- Upright pivot on which one wing of a spray boom folds through 90°.
- Datum: underside of the wing's arm; z up.
- The arm is a 30 mm square stainless tube with 1.5 mm walls, drilled 20 mm from top to bottom. The pin is fixed in it.
- Below, the pin turns in two flanged polymer bushes of 20 mm bore, each 16 mm long, with their middles 23 mm apart. The flanges' outer faces are at z = 0, where the arm rests, and z = -39.
- The wing weighs 5.6 kg, with its centre 0.72 m from the pivot; bumps to 2 g. The folding drive also presses the pin sideways with up to 2.0 kN, level with the upper bush.
- It must not lift off, but must come off for repair.
- Wet and never greased.
- 100 a year.

A wing hung on one short pin loads it in bending: 5.6 kg x 0.72 m at 2 g is about 80 N m. The folding drive's 2.0 kN acts 8 mm below the arm, and when it pulls it adds 16 N m at the arm's underside. On 20 mm the 96 N m give about 123 MPa, acceptable for 304, which yields at about 190. The bushes see 80 N m over 23 mm, 3.5 kN each, or 11 MPa; the folding drive can bring the upper one to 17 MPa.

I turn the pin from stainless bar to 19.95 mm, which leaves 0.05 mm to run in the bushes. It is 69.8 mm long and plain from end to end. The upper 30 mm fills the arm and is welded at both walls, so the thin tube holds it over its full height. The lower seam must lie flush, because the arm rests on the bush's flange there: a 1.5 mm bead would use up the 0.8 mm of float below and clamp the bushes. So the arm's hole is countersunk 1 mm from below before welding, and the seam is dressed level with the arm without nicking the pin.

The lower end stands 0.8 mm below the last flange. An M8 thread in it, 18 mm deep, takes a screw that pulls a washer against the pin and not against the bush, so the wing is held but still turns freely. The tap drill ends well below the arm, where the bending is greatest.

CAD program (FreeCAD, mm):

```python
"""Wing pin, drawn upside down: z = 0 is its threaded lower end, 39.8 below the arm's underside, and its upper end is at z = -69.8."""

import FreeCAD as App
import Part
from FreeCAD import Vector
from math import radians, tan

PITCH = {3: 0.5, 4: 0.7, 5: 0.8, 6: 1.0, 8: 1.25, 10: 1.5}  # ISO 261 coarse
TAP_DRILL = {4: 3.3, 5: 4.2, 6: 5.0, 8: 6.8, 10: 8.5}
EDGE = 0.5  # lead-in chamfer
FRAME_TUBE = (30, 3, 4)
TUBE = FRAME_TUBE[0]
WING_BUSH = (20, 23, 16, 30, 1.5)
PIN_PLAY = 0.05
END_FLOAT = 0.8
WING_Z = 20
WING_SLEEVE_L = 36
WING_SLEEVE_TOP = WING_Z - TUBE / 2 - WING_BUSH[4]
WING_PIN_END = WING_SLEEVE_TOP - WING_SLEEVE_L - WING_BUSH[4] - END_FLOAT
WING_PIN_THREAD = 18


def half_section(points):
    """(radius, z) corners, to be revolved about Z."""
    corners = [Vector(r, 0, z) for r, z in points]
    return Part.Face(Part.makePolygon(corners + corners[:1]))


def stepped_section(steps, bore=0, start=0, edge=EDGE):
    """(diameter, length) steps along Z, with a chamfer at both ends and at the mouths of the bore."""
    outside, z = [], start
    for d, length in steps:
        outside += [(d / 2, z), (d / 2, z + length)]
        z += length
    (r0, _), (r1, _) = outside[0], outside[-1]
    outside = [(r0 - edge, start), (r0, start + edge), *outside[1:-1], (r1, z - edge), (r1 - edge, z)]
    r = bore / 2
    inside = [(r + edge, z), (r, z - edge), (r, start + edge), (r + edge, start)] if bore else [(0, z), (0, start)]
    return half_section(outside + inside)


def tapped_depth(d, thread):
    """How deep the tap drill goes at full diameter."""
    return thread + 3 * PITCH[d]


def tapped_hole(d, thread):
    """A blind thread below z = 0, with the tap drill's run-on and point."""
    r, depth = TAP_DRILL[d] / 2, tapped_depth(d, thread)
    section = half_section([(0, 0), (d / 2, 0), (d / 2, -thread), (r, -thread), (r, -depth), (0, -depth - r / tan(radians(59)))])
    return section.revolve(Vector(0, 0, 0), Vector(0, 0, 1), 360)


length = WING_Z + TUBE / 2 - WING_PIN_END
section = stepped_section([(WING_BUSH[0] - PIN_PLAY, length)], start=-length)
pin = section.revolve(Vector(0, 0, 0), Vector(0, 0, 1), 360)
pin = pin.cut(tapped_hole(8, WING_PIN_THREAD))

result = pin
Part.show(result)
```
